A pair of lugs under a boom takes the rod of a small levelling cylinder. Origin at the pin, x toward the boom's tip, z up.

- Pin: 30 mm, through both lugs. The rod's eye between them is 40 mm wide.
- Pin keeper: one M10 bolt, 55 mm from the pin.
- The lugs hang from a flat steel plate at z = 49, which reaches from x = -150 to 150.
- The pair takes a push of 130 kN. With the boom low it acts almost square to the plate; as the boom rises it leans forward, up to 80° from square. A pull of 106 kN is possible in the opposite direction.
- Yearly need: 80 lugs.

Each lug takes half the load. At 15 mm thick, 65 kN presses the pin's hole with 65,000 / (30 x 15) = 144 MPa.

The leaning push sets the foot. With the boom high it acts almost along the plate, 49 mm away from it, and tries to tip the lug. A foot 240 mm long takes that 3.2 kN m with 22 MPa in the lug's root, and spreads it along the plate above.

For the pull, 15 mm of metal lie below the hole. Two shear planes of 15 x 15 mm carry 53 kN with 118 MPa. The lower edge runs on past the keeper's thread at x = 55, and rounded corners lead up to the foot.

It is laser-cut from S355 and welded on. The pin hole is bored in line through both lugs afterwards, since the welds pull them. Both carry the thread, so there is only one piece to stock.

CAD program (build123d, mm):

```python
"""Master lug, drawn flat: the brief's z runs along y here, the thickness along z, and the pin is at x = 220, y = -124."""

import math
from build123d import *

BOOM_BASE = (200, 280, 6)
BOOM_MID = 80
MASTER_PIN = (220, -124)
MASTER_DOUBLER, MASTER_LUG = (15, 300), 120  # thick and long; how far a lug's foot reaches each way from its pin
KEEPER = 55
SCREWS = {  # size: pitch, socket head, key, across flats, hexagon head, nut, clearance hole
    3: (0.5, 5.5, 2.5, 5.5, 2, 2.4, 3.4), 5: (0.8, 8.5, 4, 8, 3.5, 4.7, 5.5), 6: (1, 10, 5, 10, 4, 5.2, 6.6), 8: (1.25, 13, 6, 13, 5.3, 6.8, 9),
    10: (1.5, 16, 8, 16, 6.4, 8.4, 11), 12: (1.75, 18, 10, 18, 7.5, 10.8, 13.5), 16: (2, 24, 14, 24, 10, 14.8, 17.5), 20: (2.5, 30, 17, 30, 12.5, 18, 22),
    30: (3.5, 45, 22, 46, 18.7, 25.6, 33)}
Z = Vector(0, 0, 1)


def circle(d, count, start=0):
    angles = [start + 360 * k / count for k in range(count)]
    return [(d / 2 * math.cos(math.radians(a)), d / 2 * math.sin(math.radians(a))) for a in angles]


def outline(corners):
    """A closed outline; a third number rounds that corner."""
    with BuildSketch() as sketch:
        area = sum(a[0] * b[1] - a[1] * b[0] for a, b in zip(corners, [*corners[1:], corners[0]]))
        Polygon(*[c[:2] for c in (corners if area > 0 else corners[::-1])], align=None)
        for x, y, *radius in corners:
            if radius:
                fillet(sketch.vertices().sort_by_distance((x, y, 0))[0], radius[0])
    return sketch.sketch


def plate(thick, corners, holes=(), windows=()):
    """A cut plate on z = 0. corners: an outline, or the diameter of a disc. holes: x, y, diameter."""
    with BuildPart() as piece:
        with BuildSketch():
            add(outline(corners)) if isinstance(corners, list) else Circle(corners / 2)
            for x, y, d in holes:
                with Locations((x, y)):
                    Circle(d / 2, mode=Mode.SUBTRACT)
            for window in windows:
                add(outline(window), mode=Mode.SUBTRACT)
        extrude(amount=thick)
    return piece.part


def rod(d, a, b):
    a, b = Vector(a), Vector(b)
    return Solid.make_cylinder(d / 2, (b - a).length, Plane(a, z_dir=b - a))


def hole(spot, way, d, depth, ream=False, blind=False):
    return dict(at=Vector(spot), way=way, d=d, depth=depth, ream=ream, blind=blind)


def tapped(spot, way, size, depth, pitch=None, blind=False):
    return dict(at=Vector(spot), way=way, d=size, depth=depth, pitch=pitch or SCREWS[size][0], blind=blind)


def drill(blank, *holes):
    """The blank with its drilled, reamed and tapped holes. A blind thread has three pitches of core hole under it."""
    with BuildPart() as piece:
        add(blank)
        for h in holes:
            spot, way, d, depth = h["at"], h["way"], h["d"], h["depth"]
            add(rod(d, spot - way * (0 if h.get("male") else d / 8), spot + way * depth), mode=Mode.ADD if h.get("male") else Mode.SUBTRACT)
            if h["blind"]:
                core, end = d - h.get("pitch", 0), spot + way * (depth + 3 * h.get("pitch", 0))
                add([rod(core, spot, end), Solid.make_cone(core / 2, 0, 0.3 * core, Plane(end, z_dir=way))], mode=Mode.SUBTRACT)
    piece.part.blank, piece.part.holes = blank, holes
    return piece.part


def bore(spot, thick, d):
    """A close hole through a plate, for a pin, bush or pilot."""
    return hole((*spot, thick), -Z, d, thick, ream=True)


def taps(spots, thick, size, pitch=None):
    return [tapped((x, y, thick), -Z, size, thick, pitch) for x, y in spots]


def kept(spot, thick, d, angle):
    """A pin's hole in a plate, and the thread for its keeper."""
    (x, y), = circle(2 * KEEPER, 1, angle)
    return [bore(spot, thick, d), *taps([(spot[0] + x, spot[1] + y)], thick, 10)]


BOOM_UNDER = BOOM_MID - BOOM_BASE[1] / 2
spot = MASTER_PIN
thick = 15
pin = 30
top = BOOM_UNDER - MASTER_DOUBLER[0]
back = MASTER_LUG
ahead = MASTER_LUG

x, z = spot

result = drill(plate(thick, [(x - back, top), (x - pin, z - pin, pin * 0.9), (x + KEEPER + 20, z - pin, pin * 0.9), (x + ahead, top)]), *kept(spot, thick, pin, 0))
```
